Design the spine of a semi-hollow guitar. It joins the string anchors to the neck under 750 N, and takes 170 N downward at the bridge. Keep it light. 3,000 a year.

Datum: upper face z = 0; x from the bridge line to the neck, y to the bass side.
- Plates are glued above and below, 44 mm apart.
- Rim's inner face: tail at x = −179; neck end at x = 235, curving to (262, 60) and (171, −60).
- Neck tenon: 33.8 wide, 34 deep, from x = 167.
- Pickups at x = 40.5 and 143.5: 38.5 x 70, with feet 10 wide spanning 86; the lowest point is 10 deep. Leads go to the treble chamber.
- Pressed 11.2 mm bushings: (−1, −37) and (−5, 37), 10.4 deep; (−40, ±41.3), 9.1 deep. The treble one at x = −40 needs a ground wire.
- 6 mm locating dowels: (−100, 0), (92, 0).
- 2 mm screws: (143.5 ± 18.7, ±40.7), 5 deep.
- 3.5 mm strap screw: tail, y = 0, mid-height.

Mahogany, with its grain along the strings, carries the pull lengthwise at low weight. The block is 104 mm wide: the outer bushings reach y = 46.9, which leaves 5 mm of wood beside them, save for the ground wire's groove. Its ends follow the rim for gluing.

It is routed, so pocket corners have a 5 mm radius. The pickup pockets are 41 x 72.5 mm with ears for the feet, and 18 mm deep, which leaves 8 mm under the lowest foot for the lead. Under the bridge pickup a window opens the whole treble side up to y = 6, and the leads leave there. A groove 8 mm wide and 12 mm deep brings the neck pickup's lead to it.

The mortise is 34 mm wide and deep, with 10 mm of floor. Bushing holes are 11.1 mm, for a press fit. Behind the anchors, where little load passes, two through slots of 80 x 22 mm save about 80 g.

The model, in FreeCAD:

```python
"""Centre block."""

import math

import FreeCAD as App
import Part
from FreeCAD import Vector

JOINT, OUTLINE_Y = 238, 28.5  # where the heel meets the rim, and where the rim starts to curve away from it
OUTLINE = [(15, -54), (9, 0), (72, 31), (37, 82), (89, 37), (588, 9), (62, -64), (121, 86), (166, 43), (449, 14), (164, 24),
           (20, 0), (79, 68), (224, 34), (69, -74), (64, 61), (22, 129), (30, -114), (56, -42)]
JACK_FLAT = 12  # the straight of the outline that takes the jack
RIM_H = 44
RIM_T = 3
PLATE = 4.5
DOWELS = [(-100, 0), (92, 0)]
DOWEL_D = 6
GLUE_PLAY = 0.05
BLOCK_W = 104
TOP_ARCH = 7
POCKET, POCKET_EARS, POCKET_R, POCKET_DEPTH = (41, 72.5), (20, 87), 5, 18
WINDOW_END = 6  # the harness window is cut through the block from its treble side to this y
RELIEF_X, RELIEF_Y, RELIEF_L, RELIEF_W = -120, 26, 80, 22  # two slots lighten the block behind the tailpiece
GROOVE_W, GROOVE_DEPTH, GROOVE_Y = 8, 12, -20  # for the ground wire, and the neck pickup's lead, which passes under its cover
NECK_ANGLE = 2  # its face runs parallel to the top's crown
BOARD_END = 167
TENON_W = 34
TENON_R = 4
MORTISE_DEPTH = 34
BRIDGE_X, BRIDGE_SLANT, POST_SPAN = -3, 3, 74
BUSHING_L = 22
BUSHING_HOLE = 11.1
TAIL_X, STUD_SPAN = -40, 82.55  # the standard stop bar's spacing
PICKUPS = {"bridge": (40.5, 11), "neck": (143.5, 8.5)}  # x, height of the ring
RING_SCREW_X = 18.7
RING_SCREW_Y = 40.7
STRAP_H = 10
PILOTS = {2: 1.4, 2.2: 1.6, 3.5: 2.5}  # in wood, by the screw's size
MOUTH_Y = TENON_W / 2 + TENON_R
DOWEL_HOLE = DOWEL_D + GLUE_PLAY
RING_SCREW_L, STRAP_SCREW_L = 20, 30


def crown_z(x):
    """Height of the top's crown over its margin."""
    return TOP_ARCH - x * math.tan(math.radians(NECK_ANGLE))


SLANT = math.radians(BRIDGE_SLANT)
POSTS = [(BRIDGE_X - y * math.sin(SLANT), y * math.cos(SLANT)) for y in (-POST_SPAN / 2, POST_SPAN / 2)]
STUDS = [(TAIL_X, y) for y in (-STUD_SPAN / 2, STUD_SPAN / 2)]


def outline(inset):
    """The body's edge, so far in: its start at the neck, then the middle and the end of each piece."""
    x, y, way = JOINT - inset, OUTLINE_Y, 90
    points = [(x, y)]
    for size, turn in OUTLINE:
        for share in (0.5, 1):
            if turn:
                radius = size - math.copysign(inset, turn)
                reach = 2 * radius * math.sin(math.radians(abs(turn) * share / 2))
            else:
                reach = size * share
            angle = math.radians(way + turn * share / 2)
            points.append((x + reach * math.cos(angle), y + reach * math.sin(angle)))
        (x, y), way = points[-1], way + turn
    return points


def plan(inset):
    points = [Vector(x, y, 0) for x, y in outline(inset)]
    edges = []
    for (_, turn), start, middle, end in zip(OUTLINE, points[::2], points[1::2], points[2::2]):
        piece = Part.Arc(start, middle, end) if turn else Part.LineSegment(start, end)
        edges.append(piece.toShape())
    corner = Vector(JOINT - inset, points[-1].y, 0)
    edges.append(Part.LineSegment(points[-1], corner).toShape())
    edges.append(Part.LineSegment(corner, points[0]).toShape())
    return Part.Face(Part.Wire(edges))


def uprights(shape):
    return [edge for edge in shape.Edges if edge.BoundBox.ZLength > 1]


def rounded(size, depth):
    length, width = size
    box = Part.makeBox(length, width, depth, Vector(-length / 2, -width / 2, -depth))
    return box.makeFillet(POCKET_R, uprights(box))


def slot(length, width, depth):
    """Round-ended slot along x, down from z = 0."""
    x, r = (length - width) / 2, width / 2
    wire = Part.Wire([
        Part.LineSegment(Vector(-x, -r, 0), Vector(x, -r, 0)).toShape(),
        Part.Arc(Vector(x, -r, 0), Vector(x + r, 0, 0), Vector(x, r, 0)).toShape(),
        Part.LineSegment(Vector(x, r, 0), Vector(-x, r, 0)).toShape(),
        Part.Arc(Vector(-x, r, 0), Vector(-x - r, 0, 0), Vector(-x, -r, 0)).toShape(),
    ])
    return Part.Face(wire).extrude(Vector(0, 0, -depth))


def pickup_pocket(x):
    return rounded(POCKET, POCKET_DEPTH).fuse(rounded(POCKET_EARS, POCKET_DEPTH)).translated(Vector(x, 0, 0))


def mortise(start=BOARD_END - 2 * POCKET_R):
    """From the neck pickup's pocket out through the rim; its mouth is rounded like the tenon's root."""
    side = [(start, TENON_W / 2), (JOINT, TENON_W / 2), (JOINT, MOUTH_Y + 6), (JOINT + 12, MOUTH_Y + 6)]
    points = [Vector(x, y, 0) for x, y in side + [(x, -y) for x, y in side[::-1]]]
    solid = Part.Face(Part.makePolygon(points + points[:1])).extrude(Vector(0, 0, -MORTISE_DEPTH))
    inner = [edge for edge in uprights(solid) if edge.Vertexes[0].X < start + 1]
    solid = solid.makeFillet(POCKET_R, inner)
    mouth = [
        edge for edge in uprights(solid)
        if abs(edge.Vertexes[0].X - JOINT) < 1 and abs(edge.Vertexes[0].Y) < MOUTH_Y
    ]
    return solid.makeFillet(TENON_R, mouth)


def harness_window():
    length = BLOCK_W * 3 / 4
    return rounded((POCKET[0], length), RIM_H).translated(Vector(PICKUPS["bridge"][0], WINDOW_END - length / 2, 0))


def weight_reliefs():
    relief = slot(RELIEF_L, RELIEF_W, RIM_H)
    return Part.makeCompound([relief.translated(Vector(RELIEF_X, y, 0)) for y in (RELIEF_Y, -RELIEF_Y)])


def wire_grooves():
    """Between the pickups, and from the treble stud into the chamber."""
    x1, x2 = (x for x, _ in PICKUPS.values())
    y1, y2 = -STUD_SPAN / 2, -BLOCK_W / 2 - GROOVE_W
    lead = slot(x2 - x1 + GROOVE_W, GROOVE_W, GROOVE_DEPTH).translated(Vector((x1 + x2) / 2, GROOVE_Y, 0))
    ground = slot(y1 - y2 + GROOVE_W, GROOVE_W, GROOVE_DEPTH).rotated(Vector(0, 0, 0), Vector(0, 0, 1), 90)
    ground = ground.translated(Vector(TAIL_X, (y1 + y2) / 2, 0))
    return Part.makeCompound([lead, ground])


def ring_screws():
    """Pilots square to the crown, from the top face of the neck pickup's ring."""
    x, high = PICKUPS["neck"]
    length = RING_SCREW_L + 1
    pilots = Part.makeCompound([
        Part.makeCylinder(PILOTS[2] / 2, length, Vector(x + dx, y, high - length))
        for dx in (-RING_SCREW_X, RING_SCREW_X)
        for y in (-RING_SCREW_Y, RING_SCREW_Y)
    ])
    pilots = pilots.rotated(Vector(0, 0, 0), Vector(0, 1, 0), NECK_ANGLE)
    return pilots.translated(Vector(0, 0, PLATE + TOP_ARCH))


def tail_button():
    """Pilot square to the body's edge, where it crosses the centre line at half the rim's height."""
    k = JACK_FLAT - 3
    radius = OUTLINE[k][0]
    centre = Part.Circle(*(Vector(x, y, 0) for x, y in outline(0)[2 * k:2 * k + 3])).Center
    point = Vector(centre.x - math.sqrt(radius**2 - centre.y**2), 0, 0)
    return Part.makeCylinder(PILOTS[3.5] / 2, STRAP_SCREW_L - STRAP_H, Vector(point.x, 0, -RIM_H / 2), centre - point)


# its top face is z = 0
block = plan(RIM_T).extrude(Vector(0, 0, -RIM_H))
block = block.common(Part.makeBox(3 * JOINT, BLOCK_W, 3 * RIM_H, Vector(-3 * JOINT / 2, -BLOCK_W / 2, -3 * RIM_H / 2)))
block = block.cut(harness_window()).cut(mortise())
for x, _ in PICKUPS.values():
    block = block.cut(pickup_pocket(x))
block = block.cut(weight_reliefs()).cut(wire_grooves())
for x, y in POSTS + STUDS:
    bushing = Part.makeCylinder(BUSHING_HOLE / 2, BUSHING_L, Vector(x, y, PLATE + crown_z(x) - BUSHING_L))
    block = block.cut(bushing)
block = block.cut(ring_screws())  # only the neck ring's screws reach the block
block = block.cut(tail_button())
for x, y in DOWELS:
    block = block.cut(Part.makeCylinder(DOWEL_HOLE / 2, RIM_H, Vector(x, y, -RIM_H)))

result = block.removeSplitter()
Part.show(result)
```
